In the root of a quadcopter's hollow arm, this insert places two bolt sleeves and holds the motor's plug, so that the arm plugs in as it is fitted.

Origin: the inner bolt, on the arm's axis; sizes in mm.
- The arm's bore is 22.6 square and ends 10 inboard of the origin.
- Sleeves, 11 across and 22.5 high, stand upright at 0 and 61 outboard.
- Three leads, 4.2 thick and warm in use, pass the sleeves to the plug.
- The plug's body is 23.5 wide, 8 long and 8.6 high. Its back is 31.6 inboard and 8.5 toward the craft's waist. It points inboard, turned 49.5 degrees from the arm's axis. A nose, 21 wide and 6.2 high, runs on from the body's front into the socket.
- The plug needs some play to find its socket, and must stay put when pulled apart.
- Outside the arm, the room is 25 high, but under the plug's front the motor controller's board takes up the lowest 6.1. The controller's socket begins 10.5 ahead of the plug's back.
- Left and right arms are mirror images; one part should serve both.
- 1,000 a year.

A bent duct joined to a thin frame has no simple mould, and supports inside the duct couldn't be cleaned out. Printing in nylon powder needs none, and PA12 bears the warm leads and flexes at the catches.

The frame is 22.2 mm square, 0.2 mm clear of the bore on each side for glue. Its 1.2 mm walls and central web leave a channel on each side, and beside an 11 mm sleeve 5.8 mm of the bore is free for a 4.2 mm lead. The sleeves sit in 11.2 mm holes. A flange stops the part at the tube's end, which puts those holes under the bolt holes.

The duct is 21 mm wide inside and turns on a 21 mm radius. At its mouth the plug has 0.3 mm of play all round and 0.2 mm lengthwise, between a ledge behind it and 0.7 mm barbs above and below. Slits beside the barbs let them give way. The mouth is 11.6 mm high and ends 10.2 mm ahead of the plug's back, so it clears the controller's board by 0.6 mm and the socket by 0.3 mm. The part is symmetrical top to bottom, so turned over it fits the other hand.

CAD program (build123d, mm):

```python
"""Sleeve carrier. Goes into the arm root up to its flange and holds both sleeves under their holes; the motor leads pass on each side of them,
and through a duct to their plug. Turned over, it serves the arms of the other hand."""

from math import cos, radians
from build123d import *

TUBE = 25
ARM_ANGLE = 40.5  # from the cross axis
ARM_X, ARM_Y = 56.5, 86  # the inner bolt; sizes along an arm count from it
BOLT_PITCH = 61
ARM_HEEL = 10
CARRIER_W, CARRIER_T, CARRIER_BORE, CARRIER_PAD, CARRIER_RIB, CARRIER_HOLE = 22.2, 1.2, 11.2, 16, 5, 12
DUCT_W, DUCT_R = 21, 21  # the motor leads' way from the arm to their plug
TRAY_PLAY = 0.2
ESC_X = 38
ESC_Y = 38
PHASE_PLUG = (23.5, 8, 8.6)
PHASE_Y = 21
FLOAT, BARB_H, BARB_L, CATCH_W, CATCH_L, SLIT = 0.3, 0.7, 2, 14, 13, 0.6  # the plug floats, so that it finds its socket
AHEAD = (Align.CENTER, Align.MAX, Align.CENTER)
POCKET = (PHASE_PLUG[0] + 2 * FLOAT, PHASE_PLUG[1] + TRAY_PLAY + BARB_L, PHASE_PLUG[2] + 2 * FLOAT)
DUCT_END = (Pos(ARM_X, ARM_Y) * Rot(0, 0, ARM_ANGLE)).inverse() * Pos(ESC_X, ESC_Y + PHASE_Y)


def plug_pocket():
    """The mouth of the duct, along -y: a ledge behind the motor plug, and a barb over and under it."""
    wide, long, high = POCKET
    with BuildPart() as pocket:
        with Locations((0, CARRIER_T)):
            Box(wide + 2 * CARRIER_T, long + CARRIER_T, high + 2 * CARRIER_T, align=AHEAD)
            Box(DUCT_W, CARRIER_T, high, align=AHEAD, mode=Mode.SUBTRACT)
        Box(wide, long, high, align=AHEAD, mode=Mode.SUBTRACT)
        with BuildSketch(Plane.YZ):
            with BuildLine():
                Polyline((-long, high / 2), (BARB_L - long, high / 2 - BARB_H), (BARB_L - long, high / 2), close=True)
            make_face()
            mirror(about=Plane.XZ)
        extrude(amount=CATCH_W / 2, both=True)
    return pocket.part


end, high = BOLT_PITCH + CARRIER_PAD / 2, POCKET[2]
elbow = (ESC_X - ARM_X) / cos(radians(ARM_ANGLE))
with BuildPart() as carrier:
    with BuildSketch(Plane.XZ) as side:
        with Locations((end, 0)):
            Rectangle(end + ARM_HEEL, CARRIER_W, align=(Align.MAX, Align.CENTER))
        chamfer(side.vertices().group_by(Axis.X)[-1], CARRIER_T / 2)
    extrude(amount=CARRIER_W / 2, both=True)
    chamfer(carrier.edges().filter_by(Axis.Z).group_by(Axis.X)[-1], CARRIER_RIB)
    with BuildSketch(Plane.YZ.offset(-ARM_HEEL)):  # a channel on each side of the web
        with GridLocations(CARRIER_W + CARRIER_T, 0, 2, 1):
            Rectangle(CARRIER_W, CARRIER_W - 2 * CARRIER_T)
    extrude(amount=end + ARM_HEEL, mode=Mode.SUBTRACT)
    with Locations((BOLT_PITCH / 2, 0)):
        with GridLocations(0, CARRIER_W + CARRIER_RIB, 1, 2):
            Box(BOLT_PITCH - CARRIER_PAD, CARRIER_W, TUBE, mode=Mode.SUBTRACT)
        with GridLocations(CARRIER_HOLE + 3, 0, 3, 1):
            Cylinder(CARRIER_HOLE / 2, TUBE, rotation=(90, 0, 0), mode=Mode.SUBTRACT)
    with Locations((0, 0), (BOLT_PITCH, 0)):
        Hole(CARRIER_BORE / 2)
    with BuildSketch(Plane.YZ.offset(-ARM_HEEL)):  # flange
        Rectangle(TUBE, TUBE - 2 * FLOAT)
    extrude(amount=-CARRIER_T)
    with BuildLine(mode=Mode.PRIVATE):
        way = FilletPolyline((-ARM_HEEL, 0), (elbow, 0), DUCT_END.position, radius=DUCT_R)
    for wall, mode in ((CARRIER_T, Mode.ADD), (0, Mode.SUBTRACT)):
        with BuildSketch(Plane.YZ.offset(-ARM_HEEL)):
            Rectangle(DUCT_W + 2 * wall, high + 2 * wall)
        sweep(path=way, mode=mode)
    with Locations(DUCT_END):
        add(plug_pocket())
        with Locations((0, CATCH_L - POCKET[1])), GridLocations(CATCH_W + SLIT, 0, 2, 1):  # slits that let the barbs give way
            Box(SLIT, CATCH_L, TUBE, align=AHEAD, mode=Mode.SUBTRACT)

result = carrier.part
```
